- Joins one end of an overhead tie to the side of a gantry's runway, and can be undone.
- Datum: the centre of the tie's end. The tie is a steel tube, 152.4 mm wide, 88.9 mm high, 4.76 mm wall, closed at both ends by these joints.
- The runway has a steel pad of 240 × 104 mm with four M12 threads, 204 mm apart across and 60 mm in height, centred on the tie.
- A packing sheet, nominally 1.9 mm, fills the gap found at erection.
- Load: 4.5 kN push or pull along the tie.
- Indoors, painted steelwork. 60 a year.

This is a flat plate, laser-cut from 9.53 mm S235 and welded across the tube's end. It copies the pad's 240 × 104 mm outline. That leaves 7.5 mm above and below the tube for a weld.

The four 13.5 mm holes lie 25.8 mm outside the tube's sides, so an M12 head of 18 mm still has 16.8 mm to the tube for weld and key. Two screws pull 2,250 N at that lever: 2,250 × 25.8 / (104 × 9.53² / 6) = 37 MPa in the plate. An M12 × 25 screw passes plate and packing and enters the pad by 13.6 mm.

A fifth hole in the middle opens into the tube and lets hot air out while the second end is welded.

The model, in build123d:

```python
"""Tie flange."""

import math
from collections import namedtuple
from build123d import *

Cut = namedtuple("Cut", "kind side level points d depth above", defaults=(0,))
PLATE_10 = 9.53
PITCH = {3: 0.5, 4: 0.7, 5: 0.8, 6: 1, 8: 1.25, 10: 1.5, 12: 1.75, 16: 2, 20: 2.5}
TAP_DRILL = {3: 2.5, 4: 3.3, 5: 4.2, 6: 5, 8: 6.8, 10: 8.5, 12: 10.2, 16: 14}
CLEARANCE = {3: 3.4, 4: 4.5, 5: 5.5, 6: 6.6, 8: 9, 10: 11, 12: 13.5, 16: 17.5, 20: 24}
LEAD_IN = 0.5
EDGE_BREAK = 0.5  # only on plates too large to tumble
TIE_PLATE = (240, 104)
TIE_PITCH = (204, 60)
SIDES = {sign + axis: Vector(*(float(sign + "1") * (a == axis) for a in "XYZ")) for sign in "+-" for axis in "XYZ"}
CENTRE = [(0, 0)]


def shifted(points, *centres):
    return [(u + a, v + b) for a, b in centres for u, v in points]


def grid(du, dv, nu=2, nv=2, at=(0, 0)):
    return shifted([(du * (i - (nu - 1) / 2), dv * (k - (nv - 1) / 2)) for i in range(nu) for k in range(nv)], at)


def plane(side, level=0, point=(0, 0)):
    """The plane that looks toward side at level; point gives the other two coordinates in the order x, y, z."""
    origin = list(point)
    origin.insert("XYZ".index(side[1]), level)
    return Plane(tuple(origin), x_dir=(0, 1, 0) if side[1] == "X" else (1, 0, 0), z_dir=SIDES[side])


def outline(points, d):
    """The taut outline round circles of diameter d at points."""
    middle = [sum(c) / len(points) for c in zip(*points)]
    with BuildSketch() as sketch:
        if len(points) == 1:
            with Locations(*points):
                Circle(d / 2)
        elif len(points) == 2:
            SlotCenterPoint(tuple(middle), points[0], d)
        else:
            Polygon(*sorted(points, key=lambda p: math.atan2(p[1] - middle[1], p[0] - middle[0])), align=None)
            offset(amount=d / 2)
    return sketch.sketch


def holes(side, level, points, screw, depth):
    return Cut("hole", side, level, points, CLEARANCE[screw], depth)


def machine(cuts):
    """Takes machined features from the part being built. A face or pocket is the outline round its points; a bore, seat (a fitting
    bore with a lead-in), hole, sink (counterbore), ream or tap, the last two also blind, stands at each point. Each but a seat clears `above` over its level too."""
    for cut in cuts:
        on = plane(cut.side, cut.level)
        points = [tuple(on.to_local_coords(plane(cut.side, cut.level, p).origin))[:2] for p in cut.points]
        if cut.kind in ("face", "pocket"):
            extrude(on.offset(-cut.depth) * outline(points, cut.d), cut.depth + cut.above, dir=on.z_dir, mode=Mode.SUBTRACT)
            continue
        r = cut.d / 2
        profile = [(r, cut.above), (r, -cut.depth)]
        if cut.kind == "seat":
            profile = [(r + LEAD_IN, 0), (r, -LEAD_IN), (r, -cut.depth)]
        elif cut.kind == "blind tap":
            profile += [(TAP_DRILL[cut.d] / 2, -cut.depth), (TAP_DRILL[cut.d] / 2, -cut.depth - 2 * PITCH[cut.d])]
        drill_point = 0.3 * cut.d if cut.kind == "blind ream" else 0
        tool = turned([(0, profile[0][1]), *profile, (0, profile[-1][1] - drill_point)])
        add([on * Pos(*p) * tool for p in points], mode=Mode.SUBTRACT)


def turned(profile, cuts=()):
    """A profile (r, z) revolved about z."""
    with BuildPart() as part:
        with BuildSketch(Plane.XZ):
            Polygon(*profile, align=None)
        revolve(axis=Axis.Z)
        machine(cuts)
    return part.part


TIE_BOLTS = grid(*TIE_PITCH)
TIE_FLANGE_CUTS = [holes("+Z", PLATE_10, TIE_BOLTS + CENTRE, 12, PLATE_10)]
shape = TIE_PLATE
thickness = PLATE_10
cuts = TIE_FLANGE_CUTS
corner = 3
dressed = False

with BuildPart() as part:
    with BuildSketch() as sketch:
        Polygon(*shape, align=None) if isinstance(shape, list) else Rectangle(*shape)
        if corner:
            fillet(sketch.vertices(), corner)
    extrude(amount=thickness, dir=(0, 0, 1))
    if dressed:
        chamfer(part.edges().filter_by(Plane.XY), EDGE_BREAK)
    machine(cuts)

result = part.part
```
